- Supports the upper run of a conveyor belt, 564 mm wide and 2 mm thick, that slides over it with a parcel of up to 30 kg.
- Datum: the belt's sliding face.
- Two 50 mm rollers carry the belt. Their axes are 675 mm apart, 25 mm below the datum. The belt returns 50 mm below the datum.
- On one side stands a tube with flush M6 threads, on the other a channel with 6.6 mm holes. Their faces are 580 mm apart. Each has three fixing points, 22 mm below the datum and 269.5 mm apart, with the middle one half-way between the rollers.
- The tube is there first. The channel goes on last and can be screwed only from outside.
- It runs two shifts a day in cardboard dust. 60 a year.

A belt needs a smooth, hard face without joints, so the pan is one 3 mm galvanised sheet, laser-cut and folded down on all four sides. The zinc is the sliding face, and no paint can wear off onto the belt.

Held only at its sides, a flat sheet would sag about 4 mm under a parcel: 300 × 580³ / (48 × 210,000 × 1,393). The end flanges, 20 mm deep, stiffen it across, and their rounded bends lead the belt on and off. Over these bends the pan is 619 mm long, which leaves about 3 mm to each roller.

The side flanges are 38 mm deep. They hold the fixings at 22 mm and end 12 mm above the returning belt. On the tube's side they have 6.6 mm holes, for screws put in from within the pan. On the channel's side they have 9 mm holes for rivet nuts, since nobody can hold a nut there once the belt is on.

The model, in OpenSCAD:

```openscad
// Near pan, drawn upside down: z = 0 is the face that the belt slides on, and the flanges rise from it. The tube's side is +x.

$fn = 96;

TOP = 800;  // conveying height
HALF = 655;  // how far the screw holes are cut, well past the flanges
SPREADER_L = 2140;
THICK = 3;  // sheet for channels; the inside radius of a bend is the thickness
CLEAR = 6.6;  // ISO 273 clearance hole for M6
RIVET_NUT = 9;  // hole for a flush blind M6 rivet nut
LANES = 6;
LANE = 200;
BELT_T = 2;
ROLLER_D = 50;
SPREADER_W = LANES * LANE;
SPINE_W = 40;
SPREADER_SEAM = 735 - SPREADER_L / 2;
SPREADER_GAP = 4;
SPREADER_BELT = [SPREADER_GAP - SPREADER_L / 2, SPREADER_SEAM - SPREADER_GAP / 2];
near = SPREADER_BELT[0] + ROLLER_D / 2 + BELT_T;  // motor roller
far = SPREADER_BELT[1] - ROLLER_D / 2 - BELT_T;  // tail roller
// a belt's slider pan: from the rollers' axes, its end and side flanges, its screws
PAN_END = 34;
end = 20;
side = 38;
PAN_SCREW_Z = 776;

width = (SPREADER_W - SPINE_W) / 2 - 4 * THICK;  // the flat between the bends
length = far - near - 2 * PAN_END;
screw_pitch = (far - near) / 2 - 2 * PAN_END;
screw_z = TOP - BELT_T - PAN_SCREW_Z;


function arc(r, centre, from, to, steps = $fn / 4) =
    [for (k = [0 : steps]) let (a = from + (to - from) * k / steps) centre + r * [cos(a), sin(a)]];

// The section of a flange with a square bend; x = 0 is the edge of the flat.
module folded(height, t) {
    polygon(concat(
        [[-0.5, 0]],
        arc(2 * t, [0, 2 * t], -90, 0),
        [[2 * t, height], [t, height]],
        arc(t, [0, 2 * t], 0, -90),
        [[-0.5, t]]
    ));
}

module flange(run, height, t) {
    rotate([90, 0, 0])
        linear_extrude(run, center = true)
            folded(height, t);
}

// A sheet on z = 0 with its ends and sides folded up.
module tray(width, length, end, side, t) {
    translate([-width / 2, -length / 2, 0])
        cube([width, length, t]);
    for (a = [0, 180]) {
        rotate([0, 0, a])
            translate([width / 2, 0, 0])
                flange(length, side, t);
        rotate([0, 0, a + 90])
            translate([length / 2, 0, 0])
                flange(width, end, t);
    }
}

difference() {
    tray(width, length, end, side, THICK);
    for (k = [-1 : 1])
        translate([0, k * screw_pitch, screw_z]) {
            rotate([0, 90, 0])
                cylinder(h = HALF, d = CLEAR);
            rotate([0, -90, 0])
                cylinder(h = HALF, d = RIVET_NUT);
        }
}
```
